A floor-standing laboratory tester keeps its waste bottle in a bay at the foot of the cabinet, and this part closes the bay toward the cabinet's inside and carries the bottle. Measure x rearward and y sideways from the cabinet's centre, and z up from its deck. The bottle is 86 mm across, stands at x 62, y -147, and weighs about 0.9 kg full; its 6 mm hoses loop beside it. The side panel's foot flange, 1 mm thick, lies on the deck and ends at y -173. A shelf above has its underside at z 264, and its 1 mm lips hang to z 250 at x 3 to 4 and 128 to 129. A panel's rear face lies at x -14, and a 6 mm hose runs down at x 95. It passes the shelf and the deck at y -52; between them, at z 140, a 19 mm square tie mount stuck to this part's wall holds it at y -70.5. Spilt water and acetone are possible. 200 are needed a year.

One strip of 1 mm DC01 steel, laser cut and folded twice, gives a floor, a wall and a top flange without tooling. It is powder coated after welding.

The floor starts at y -173, where the foot flange ends. Both are 1 mm thick, so the bottle stands on one level surface. The wall's bay face is at y -79. That leaves 25 mm beside the bottle for its hoses, and keeps the wall clear of the places at y -52 where the other hose passes shelf and deck. The wall's other face, at y -78, is flat and takes that hose's tie mount.

The top flange is 15 mm wide and ends at z 264, flat under the shelf for welding. The liner runs from x -12 to 126, which is 2 mm short of the panel in front and of the shelf's rear lip. The front lip would cut through the wall and flange, so that corner is notched back to x 6 and down to z 247.

CAD program (OpenSCAD, mm):

```openscad
// Bay liner. Floor and back wall of the bottle's bay.

$fn = 96;
eps = 0.01;

SHEET = 1.0;
BASE_H = 37;
FOOT_H = 28;
Z_DECK = FOOT_H + BASE_H;
X_BACKING = -15;
HALF_W = 195;
FLANGE = 18;
FOOT_FLANGE = 22;
SPOT_FLANGE = 15;
LINER_GAP = 3;
SHELF_X = [3, 129];
Z_PUMP_SHELF = 330;
BAY_Y = -78;

h = Z_PUMP_SHELF - 2 * SHEET - Z_DECK;
x0 = SHELF_X[0];
x1 = SHELF_X[1];

// Sketch plane with coordinates y, z; it faces +x.
module at_x(x) {
    translate([x, 0, 0]) rotate([90, 0, 90]) children();
}

function heading(a, b) = atan2(b.y - a.y, b.x - a.x);
function left(angle) = [-sin(angle), cos(angle)];

// One face of bent sheet, at distance d to the left of the points.
// The bend radius on the line of the points is r_left or r_right, by the way it turns.
function sheet_face(points, d, r_left, r_right) =
    let (last = len(points) - 1, steps = $fn / 4)
    [
        points[0] + d * left(heading(points[0], points[1])),
        for (k = [1 : last - 1])
            let (
                a = heading(points[k - 1], points[k]),
                b = heading(points[k], points[k + 1]),
                mitre = (left(a) + left(b)) / (1 + left(a) * left(b)),
                r = sin(b - a) > 0 ? r_left : -r_right,
                centre = points[k] + r * mitre
            )
            for (i = [0 : steps])
                centre + (d - r) * left(a + (b - a) * i / steps),
        points[last] + d * left(heading(points[last - 1], points[last]))
    ];

// Section of bent sheet. The points follow one face; the metal lies to their left.
module folded(points, t, least_radius = 0.8) {
    radius = max(t, least_radius);
    near = sheet_face(points, 0, radius + t, radius);
    far = sheet_face(points, t, radius + t, radius);
    polygon(concat(near, [for (i = [len(far) - 1 : -1 : 0]) far[i]]));
}

difference() {
    at_x(X_BACKING + LINER_GAP)
        linear_extrude(x1 - X_BACKING - 2 * LINER_GAP)
            folded([
                [FOOT_FLANGE - HALF_W, 0],
                [BAY_Y, 0],
                [BAY_Y, h],
                [BAY_Y + SPOT_FLANGE, h]
            ], SHEET);

    // clears the shelf's lip
    translate([X_BACKING, BAY_Y - FLANGE, h - SPOT_FLANGE - SHEET])
        cube([x0 + LINER_GAP - X_BACKING, 2 * FLANGE, SPOT_FLANGE + 2 * SHEET + eps]);
}
```
